- Needed: 1,500 a year. It turns air pressure, up to 7 bar, into the push and pull that work a gripper's jaws.
- Datum: the face of the plug that stops the piston at the closed end. The bore is 20 mm.
- An 8 mm bronze bush starts 31.7 mm from the datum; its bearing is centred at 38.5. Stroke is 19.8 mm, ended by a 1.5 mm rubber pad between piston and bush.
- Air enters at 0.5 and 28 mm through 1.5 mm holes, which the seal must not cross.
- Seal: O-ring 16 x 2. Guide: PTFE ring for a 16.9 x 2.5 groove.
- The rod enters an 8 mm socket with its floor at 45.6 mm, held by an M3 screw that is tightened from the far end.
- Worst load, 1.5 mm into the stroke: 700 N sideways at 47.6 mm, with 208 N of thrust 13.5 mm off the axis.

The worst load bends the rod at the bush with 700 × 9.1 + 208 × 13.5 = 9.2 N·m. An 8 mm rod sees about 180 MPa, so plain C45 is enough. Piston and rod are turned in one piece, which avoids a joint that could leak or loosen; the rod is ground and hard chromed for the seal.

The piston is 19.6 mm, so only the seal and guide ring touch the bore. The seal groove sits at the rear and the guide ring ahead of it, which keeps the seal between the two air holes. The front lip is cut down to 18.6 mm to leave the forward hole free at full stroke.

A 10 mm stop stands 1 mm proud at the rear and leaves a gap for air to enter. A screwdriver slot across it holds the piston while the M3 screw is tightened.

CAD program (OpenSCAD, mm):

```openscad
// Piston rod. Its origin is on the piston's rear face, 1 mm ahead of the brief's datum when the piston is home; the rod points toward -z.
//
// The rod's length follows from the jaws: the part with the socket carries two drive pins, which run in slots in the pivoted jaws.

$fn = 96;
eps = 0.01;

M3 = [3, 0.5, 2.5];
DRILL_POINT = 140;
LEAD_IN = 0.3;
SEAL_LEAD_IN = 0.4;  // where a seal passes
SEAL_LEAD_ANGLE = 30;
SEAL_LEAD_LENGTH = SEAL_LEAD_IN / tan(SEAL_LEAD_ANGLE);
EDGE_BREAK = 0.3;
PIVOT_AT = 66.5;
PIVOT_SPACING = 42.5;
PIVOT_Y = PIVOT_SPACING / 2;
BORE = 20;  // H8 over the hardcoat: honed oversize before it, and polished to Ra 0.4 after it
ROD_D = 8;
OVERCLOSE = 1.5;  // degrees past parallel, with the piston home
DRIVE_Y = 13.5;  // from the rod to each drive pin
CAM_OFFSET = 5;  // from the pivot to the slot's line
CAM_ANGLE = 13.5;  // between slot and jaw
DRIVE_OFFSET = PIVOT_Y - DRIVE_Y;
WEDGE = CAM_ANGLE - OVERCLOSE;
DRIVE_AT = PIVOT_AT - (DRIVE_OFFSET * cos(WEDGE) - CAM_OFFSET) / sin(WEDGE);
WEB_TOP = 0.5;  // the rod ends almost level with the pins, so that side thrust doesn't prise the joint
PISTON_AT = 9;
PISTON_D = BORE - 0.4;  // only the seal and the wear band touch the bore
PISTON_LAND = 0.8;
PISTON_GROOVE_D = 16.5;
PISTON_GROOVE_WIDTH = 2.5;
BAND_GROOVE_D = 16.9;  // ISO 10766 housing for a 20 mm bore, over the chrome
BAND_GROOVE_WIDTH = 2.5;
PISTON_LIP_D = PISTON_D - 1;  // leaves the forward feed hole free at full stroke
PISTON_BOSS_D = 15;
PISTON_BOSS = 2;
PISTON_STOP_D = 10;
PISTON_STOP = 1;
HOLDING_SLOT_LENGTH = 12;
HOLDING_SLOT_WIDTH = 1.5;
HOLDING_SLOT_DEPTH = 1.8;
ROD_PLAY = 0.04;  // half of it goes to the chrome, which leaves H7/f7 in the bush
ROD_FILLET = 0.4;
ROD_THREAD = 8;
ROD_DRILL = 10;
ROD_CENTRE_D = 3.8;
ROD_CENTRE_ANGLE = 60;
ROD_CENTRE_DEPTH = ROD_CENTRE_D / 2 / tan(ROD_CENTRE_ANGLE / 2);
BAND_FROM = 2 * PISTON_LAND + PISTON_GROOVE_WIDTH;
PISTON_HEAD = BAND_FROM + BAND_GROOVE_WIDTH + PISTON_LAND;
PISTON_LENGTH = PISTON_HEAD + PISTON_BOSS;
ROD_END = DRIVE_AT - WEB_TOP - PISTON_AT;

// The height of a drill's point.
function cone_height(d) = d / 2 / tan(DRILL_POINT / 2);

// A blind hole down from z = 0: tapped length, pilot and drill point.
module hole_form(d, depth, pilot, pilot_depth) {
    rotate_extrude()
        polygon([
            [0, eps], [d / 2, eps], [d / 2, -depth], [pilot / 2, -depth],
            [pilot / 2, -pilot_depth], [0, -pilot_depth - cone_height(pilot)],
        ]);
}

// A centre hole's cone, down from z = 0.
module centre_form() {
    rotate_extrude()
        polygon([[0, eps], [ROD_CENTRE_D / 2, eps], [ROD_CENTRE_D / 2, 0], [0, -ROD_CENTRE_DEPTH]]);
}

// (diameter, z) along the fillet at a shoulder's root; side is -1 below the shoulder, 1 above it.
function root_fillet(d, z, side, steps = 12) = [
    for (i = [0:steps])
        let (a = (side < 0 ? 180 : 270) - 90 * i / steps)
        [d + 2 * ROD_FILLET * (1 + cos(a)), z + ROD_FILLET * (side + sin(a))]
];

// (diameter, z) along the outside, from the rod's end to the stop behind the piston.
function piston_rod_profile() =
    let (
        rod = ROD_D - ROD_PLAY,
        groove_end = PISTON_LAND + PISTON_GROOVE_WIDTH,
        band_end = BAND_FROM + BAND_GROOVE_WIDTH
    )
    [
        [rod - 2 * SEAL_LEAD_IN, -ROD_END], [rod, SEAL_LEAD_LENGTH - ROD_END],
        each root_fillet(rod, -PISTON_LENGTH, -1),
        [PISTON_BOSS_D - 2 * EDGE_BREAK, -PISTON_LENGTH], [PISTON_BOSS_D, EDGE_BREAK - PISTON_LENGTH],
        each root_fillet(PISTON_BOSS_D, -PISTON_HEAD, -1),
        [PISTON_LIP_D - 2 * LEAD_IN, -PISTON_HEAD], [PISTON_LIP_D, LEAD_IN - PISTON_HEAD],
        [PISTON_LIP_D, -band_end], [BAND_GROOVE_D, -band_end], [BAND_GROOVE_D, -BAND_FROM], [PISTON_D, -BAND_FROM],
        [PISTON_D, -groove_end], [PISTON_GROOVE_D, -groove_end], [PISTON_GROOVE_D, -PISTON_LAND], [PISTON_D, -PISTON_LAND],
        [PISTON_D, -LEAD_IN], [PISTON_D - 2 * LEAD_IN, 0],
        each root_fillet(PISTON_STOP_D, 0, 1),
        [PISTON_STOP_D, PISTON_STOP - EDGE_BREAK], [PISTON_STOP_D - 2 * EDGE_BREAK, PISTON_STOP],
    ];

module holding_slot() {
    linear_extrude(HOLDING_SLOT_DEPTH + eps)
        hull()
            for (side = [-1, 1])
                translate([side * (HOLDING_SLOT_LENGTH - HOLDING_SLOT_WIDTH) / 2, 0])
                    circle(d = HOLDING_SLOT_WIDTH);
}

difference() {
    rotate_extrude()
        polygon([
            [0, -ROD_END],
            for (p = piston_rod_profile()) [p[0] / 2, p[1]],
            [0, PISTON_STOP],
        ]);
    translate([0, 0, -ROD_END])
        rotate([180, 0, 0]) {
            hole_form(M3[0], ROD_THREAD, M3[2], ROD_DRILL);
            centre_form();
        }
    // A screwdriver holds the piston here while the M3 screw in the rod's end is tightened
    translate([0, 0, PISTON_STOP - HOLDING_SLOT_DEPTH])
        holding_slot();
}
```
